A robot arm's link is a box tube with cable plugs inside, reached through a hand hole. This part shuts the hole. Distances run along the link from its shoulder axis.
- The hole runs from 237 to 365 mm and is 22 wide, on the centre line of a face 40 wide whose edges are rounded to 3.
- M2.5 threads wait on the centre line at 231, 372, 428 and 484.
- The next link folds down over this face, so nothing may catch on it.
- Rain must stay out; the cover comes off for repairs.
- Hands touch its edges. The shop's tumbler takes parts up to 300 mm. 20 a year.

A flat plate of 2 mm 5052 does it, lasered to 265 × 32 mm. The face is flat over 34 mm between its rounded edges, so 32 lies fully on it and laps the hole by 5 mm a side for a bed of sealant.

It runs from 225 to 490 mm to take in all four threads. The screws are countersunk: an M2.5 head is about 1.6 mm high, so 2 mm of sheet takes it flush and the folding link has nothing to catch on.

At 265 mm the plate goes in the tumbler, which breaks its edges without handwork. The corners are rounded to 3.

The part in build123d (millimetres):

```python
"""Upper arm cover."""

from functools import cache
from build123d import *

UP = (0, 0, 1)
AHEAD = (1, 0, 0)
UNDER = (Align.CENTER, Align.CENTER, Align.MAX)
ADD, CUT = Mode.ADD, Mode.SUBTRACT
CLEAR = {2: 2.4, 2.5: 2.9, 3: 3.4, 4: 4.5, 5: 5.5, 6: 6.6, 8: 9, 10: 11, 12: 13.5}  # ISO 273 medium holes
SUNK_HEAD = 2.24  # ISO 10642 head over thread diameter


def at(x=0, y=0, z=0, way=UP):
    """A place whose z axis points along way: out of the work, as a screw's head does."""
    return Location(Plane((x, y, z), x_dir=UP if abs(way[0]) == 1 else AHEAD, z_dir=way))


def oblong(x0, x1, y0, y1, r=0):
    return [(x, y, r) if r else (x, y) for x, y in ((x0, y0), (x1, y0), (x1, y1), (x0, y1))]


def raised(places, by):
    return [place * Pos(0, 0, by) for place in places]


LINK_COVER_T = 2
UPPER_COVER = (225, 490, 16)
UPPER_COVER_SCREWS = [at(x) for x in (231, 372, 428, 484)]


def outline(*corners):
    """A face through (x, y) corners; a third number rounds that corner."""
    points = [c[:2] for c in corners]
    if sum(a[0] * b[1] - a[1] * b[0] for a, b in zip(points, points[1:] + points[:1])) < 0:
        points.reverse()
    face = Face(Wire.make_polygon([(*p, 0) for p in points]))
    for x, y, r in (c for c in corners if len(c) == 3):
        face = face.fillet_2d(r, [face.vertices().sort_by_distance((x, y, 0))[0]])
    return face


def prism(corners, z0, z1, mode=ADD, plane=Plane.XY):
    """Extrudes an outline from z0 to z1 along the plane's normal."""
    extrude(plane.offset(z0) * outline(*corners), z1 - z0, dir=plane.z_dir, mode=mode)


def block(x0, x1, y0, y1, z0, z1, r=0, mode=ADD):
    prism(oblong(x0, x1, y0, y1, r), z0, z1, mode)


def drill(places, d, depth):
    with Locations(*places):
        Cylinder(d / 2, depth, align=UNDER, mode=CUT)


def countersink(places, m, depth):
    drill(places, CLEAR[m], depth)
    with Locations(*places):
        Cone(m / 2, SUNK_HEAD * m / 2, (SUNK_HEAD - 1) * m / 2, align=UNDER, mode=CUT)


def link_cover(x0, x1, half, screws):  # bedded in sealant
    block(x0, x1, -half, half, 0, LINK_COVER_T, 3)
    countersink(raised(screws, LINK_COVER_T), 2.5, LINK_COVER_T)


@cache
def make_upper_arm_cover():
    with BuildPart() as cover:
        link_cover(*UPPER_COVER, UPPER_COVER_SCREWS)
    return cover.part


result = make_upper_arm_cover()
```
